This piece fixes a swinging trailer jack to the side of a box tongue. Distances are from the swivel axis, which stands square to the tongue's side.

- Tongues are 76 or 102 mm high. M10 bolts pass above and below; head and washer stand 8.4 mm high on the jack's side.
- A hub, 65 mm outside with a 70 x 4 mm flange, is fitted from the tongue's side and welded.
- The jack's flat bracket turns on the outer face. Its corners sweep an 81 mm radius and must pass over the bolt heads.
- A 9.5 mm lock pin, 39 mm each way from the axis, reaches 8 mm below the outer face. It must catch every 90 degrees and carries 4.2 kN sideways.
- The jack's load is 4,450 N along the tongue's side, 127 mm out from it.
- Outdoors, road spray. 100,000 a year.

The bracket sweeps over the bolts, so the middle must stand higher than their heads. I press one 4 mm S355 sheet with four low corner feet and the middle raised 12 mm. The outer face is then 16 mm off the tongue and the bolt heads end at 12.4 mm. The space behind also takes the hub's 4 mm flange and the pin's tip, which stops 8 mm short of the tongue.

The ramps slope at 55 degrees with rounded bends, so the sheet draws without tearing. Holes are pierced after forming, which keeps them in place.

Bolt rows at -50, 37 and 63 mm leave 77 or 103 mm between M10 bolts, for the two tongues. The hub's hole is 65.4 mm. Four 10.6 mm catch holes give the pin room to drop in; it presses on their edges with 4,200 / (9.5 × 4) = 110 MPa. Zinc plating follows the hub's weld.

The model, in FreeCAD:

```python
"""Mounting plate."""

from math import cos, degrees, radians, sin, tan

import FreeCAD as App
import Part
from FreeCAD import Vector

SHEET, PLATE_RISE, PLATE_SLOPE, PLATE_BEND_R = 4, 12, 55, 6
PLATE_X, PLATE_NEAR, PLATE_FAR, PLATE_CORNER_R = 86, -64, 82, 10
PLATE_TOP = SHEET + PLATE_RISE
FEET = [[(PLATE_X, -26), (62, -39), (58, PLATE_NEAR)], [(PLATE_X, 14), (61, 17), (54, PLATE_FAR)]]
FOOT_R = 12
BOLT_HOLE, BOLT_X, BOLT_YS = 11, 74, (-50, 37, 63)  # M10 bolts round a tongue 3 or 4 in high
BOLT_SPOTS = [(side * BOLT_X, y) for side in (1, -1) for y in BOLT_YS]
LOCK_AT = 39
CATCH_HOLE = 10.6
LOCK_SPOTS = [(i * LOCK_AT, j * LOCK_AT) for j in (-1, 1) for i in (-1, 1)]
HUB_HOLE = 65.4

UP = Vector(0, 0, 1)
REACH = 200  # well past the edge of the plate
OUTER_BEND_R = PLATE_BEND_R + SHEET
# Where the bends begin and end, measured from the axis of a foot's rounded corner
RAMP_START = FOOT_R - PLATE_BEND_R * tan(radians(PLATE_SLOPE / 2))
RAMP_END = (
    FOOT_R
    + PLATE_RISE / tan(radians(PLATE_SLOPE))
    + OUTER_BEND_R * tan(radians(PLATE_SLOPE / 2))
)


def ramp_section(center, out):
    """The section of a ramp with its two bends, rising from center towards out."""

    def low(radius, angle):
        a = radians(angle)
        return center + out * (RAMP_START + radius * sin(a)) + UP * (SHEET + PLATE_BEND_R - radius * cos(a))

    def high(radius, angle):
        a = radians(angle)
        return center + out * (RAMP_END - radius * sin(a)) + UP * (PLATE_TOP - OUTER_BEND_R + radius * cos(a))

    s = PLATE_SLOPE
    r, R = PLATE_BEND_R, OUTER_BEND_R
    edges = [
        Part.Arc(low(r, 0), low(r, s / 2), low(r, s)).toShape(),
        Part.makeLine(low(r, s), high(R, s)),
        Part.Arc(high(R, s), high(R, s / 2), high(R, 0)).toShape(),
        Part.makeLine(high(R, 0), high(r, 0)),
        Part.Arc(high(r, 0), high(r, s / 2), high(r, s)).toShape(),
        Part.makeLine(high(r, s), low(R, s)),
        Part.Arc(low(R, s), low(R, s / 2), low(R, 0)).toShape(),
        Part.makeLine(low(R, 0), low(r, 0)),
    ]
    return Part.Face(Part.Wire(edges))


def foot_sheet(center, u, v, out_u, out_v, radius):
    """A flat sheet over a foot, with its corner rounded about center."""
    arc_a, arc_b = center + out_u * radius, center + out_v * radius
    far_a, far_b = arc_a + u * REACH, arc_b + v * REACH
    middle = center - (u + v).normalize() * radius
    edges = [
        Part.makeLine(far_b, arc_b),
        Part.Arc(arc_b, middle, arc_a).toShape(),
        Part.makeLine(arc_a, far_a),
        Part.makeLine(far_a, far_b),
    ]
    return Part.Face(Part.Wire(edges)).extrude(UP * SHEET)


def drill(diameter, x, y):
    """A cylinder right through the plate."""
    return Part.makeCylinder(diameter / 2, PLATE_TOP + 2, Vector(x, y, -1))


block = Part.makeBox(
    2 * PLATE_X, PLATE_FAR - PLATE_NEAR, 4 * PLATE_TOP, Vector(-PLATE_X, PLATE_NEAR, -2 * PLATE_TOP)
)
upright = [e for e in block.Edges if abs(e.tangentAt(e.FirstParameter).z) > 0.9]
block = block.makeFillet(PLATE_CORNER_R, upright)

plate = block.common(
    Part.makeBox(2 * PLATE_X, PLATE_FAR - PLATE_NEAR, SHEET, Vector(-PLATE_X, PLATE_NEAR, PLATE_RISE))
)
pieces = []
for side in (1, -1):
    for foot in FEET:
        a, knee, b = (Vector(side * x, y, 0) for x, y in foot)
        if side * knee.y < 0:
            a, b = b, a
        u, v = (a - knee).normalize(), (b - knee).normalize()
        sine = u.cross(v).z
        center = knee + (u + v) * (FOOT_R / sine)
        out_u, out_v = Vector(u.y, -u.x, 0), Vector(-v.y, v.x, 0)

        opening = foot_sheet(center, u, v, out_u, out_v, RAMP_END)
        opening.translate(UP * PLATE_RISE)
        plate = plate.cut(opening)

        turn = 180 - degrees(u.getAngle(v))
        for piece in (
            foot_sheet(center, u, v, out_u, out_v, RAMP_START),
            ramp_section(center, out_u).extrude(u * REACH),
            ramp_section(center, out_v).revolve(center, UP, turn),
            ramp_section(center, out_v).extrude(v * REACH),
        ):
            pieces.append(piece.common(block))
plate = plate.multiFuse(pieces).removeSplitter()

holes = [drill(HUB_HOLE, 0, 0)]
holes += [drill(BOLT_HOLE, x, y) for x, y in BOLT_SPOTS]
holes += [drill(CATCH_HOLE, x, y) for x, y in LOCK_SPOTS]

result = plate.cut(holes)
Part.show(result)
```
